This platform carries a tracked mower's engine and equipment. Datum: x forward from the sprockets' axis, y left from the middle.

It lies on three 50 mm wide cross members at x 115, 335 and 775, between side plates 740 apart. Two 50 mm wide steel channels, at y −23 and 193, run under it from the first cross member to the second and carry the engine's feet. Travel motors fill the room behind x 38; lift levers swing ahead of x 840.

Bolts pass through at:
- engine, M10: x 160/265, y −23/193
- oil tank, M8: x 429/696, y −150/70
- guard feet, M8: x 822, y −352/−304/261/309
- battery, M6: x 622, y −313/−219
- boxes, M6: x 450/730, y −220/−307; x 428/732, y 150/237
- controller, M6: x 473/687, y 240
- tilt sensor, M6: x 548/612, y 335

The tank's drain hangs through at x 620, y −37. A lift tower stands at x 756–830, y −170 to −90. It may take 13 kN downward, at a pin at x 884. The engine weighs 38 kg. Make 150 a year.

One flat plate can hold every bolt pattern in a single laser program, so nothing has to be marked out on the welded frame. It is 4 mm S235, 740 mm wide, and runs from x 42 to 835, between the motors and the levers.

Welded to the cross members and side plates, it also keeps the frame square when one track pushes harder than the other.

The full plate would weigh 793 × 740 × 4 mm³ × 7.85 g/cm³ = 18.4 kg. Seven windows take out about 4 kg. The largest lies under the oil tank and lets its drain through. Their corners have a radius of 20 mm, so that cracks don't start there. The tower stands on solid plate, but its front 30 mm pass the cross member and need testing. The load hangs 84 mm ahead of that member, so it also tips the tower forward, with over 1 kN m, and pulls up on the plate at the tower's back: test that at 13 kN too.

Holes are 11, 9 and 6.6 mm for M10, M8 and M6. Cut edges are brushed to a 0.3 mm break before coating, since hands reach them.

The part in CadQuery (millimetres):

```python
"""Deck."""

import cadquery as cq

SIDES = (-1, 1)  # right, left
CLEAR = {4: 4.5, 6: 6.6, 8: 9, 10: 11, 12: 13}
EDGE_BREAK = 0.3  # brushed by hand onto the cut edges, since no tumbler takes so large a plate
TRACK_Y = 437.5
BEAM_T = 6
BEAM_HALF = 61.5
FRAME_Y = TRACK_Y - BEAM_HALF - BEAM_T
TUBE = 50
TUBE_Z = 160
DECK_T, DECK_X = 4, (42, 835)
TUBE_TOP = TUBE_Z + TUBE / 2
DECK_Z = TUBE_TOP + DECK_T
DECK_WINDOWS = ((562, -37, 205, 265), (220, 290, 130, 110), (220, -100, 130, 80), (225, 85, 140, 130), (225, -215, 110, 80), (580, 240, 150, 90), (622, -266, 150, 50))
RAIL_NOSE = (800, 478)
RAIL_YS = (-328, 285)
FOOT_BOLTS = ((22, -24), (22, 24))
ENGINE_AT = (310, 85, DECK_Z)
ENGINE_FEET = [(x, y) for x in (-45, -150) for y in (-108, 108)]
TANK_X = (445, 680)
TANK_BOLTS = [(x, y) for x in (TANK_X[0] - 16, TANK_X[1] + 16) for y in (-150, 70)]
BOX_XS, BOX_YS = ((432, 748), (410, 750)), (-195, 125)  # ends and inner edges: right, left
BOX_SCREW_X = 18
BOX_FOOT_YS = (25, 112)
BATTERY_AT = (622, -266)
HOLD_RODS = (-47, 47)
CONTROL_AT = (580, 240)
CONTROL_EARS = (-107, 107)
TILT_AT, TILT_BOLTS = (580, 335), (-32, 32)

BOX_SCREW_XS = [(a + BOX_SCREW_X, b - BOX_SCREW_X) for a, b in BOX_XS]
BOX_FEET = [(x, y + s * d) for s, xs, y in zip(SIDES, BOX_SCREW_XS, BOX_YS) for x in xs for d in BOX_FOOT_YS]
DECK_NUTS = [*[(CONTROL_AT[0] + x, CONTROL_AT[1]) for x in CONTROL_EARS], *[(TILT_AT[0] + x, TILT_AT[1]) for x in TILT_BOLTS]]
BATTERY_RODS = [(BATTERY_AT[0], BATTERY_AT[1] + y) for y in HOLD_RODS]
ENGINE_BOLTS = [(ENGINE_AT[0] + x, ENGINE_AT[1] + y) for x, y in ENGINE_FEET]
RAIL_FOOT_BOLTS = [(RAIL_NOSE[0] + x, y + d) for y in RAIL_YS for x, d in FOOT_BOLTS]


def make_deck():
    deck = (
        cq.Workplane("XY", origin=(sum(DECK_X) / 2, 0, 0))
        .rect(DECK_X[1] - DECK_X[0], 2 * FRAME_Y)
        .extrude(DECK_T)
        .edges("|Z and >X")
        .fillet(8)
    )
    for x, y, length, width in DECK_WINDOWS:
        window = cq.Workplane("XY", origin=(x, y, 0)).rect(length, width).extrude(DECK_T).edges("|Z").fillet(20)
        deck = deck.cut(window)

    # The edges along both sides of the plate's outline and windows
    deck = deck.faces("<Z or >Z").edges().chamfer(EDGE_BREAK)

    for holes, d in ((ENGINE_BOLTS, CLEAR[10]), (TANK_BOLTS + RAIL_FOOT_BOLTS, CLEAR[8]), (BATTERY_RODS + BOX_FEET + DECK_NUTS, CLEAR[6])):
        deck = deck.cut(cq.Workplane("XY").pushPoints(holes).circle(d / 2).extrude(DECK_T))
    return deck


result = make_deck()
```
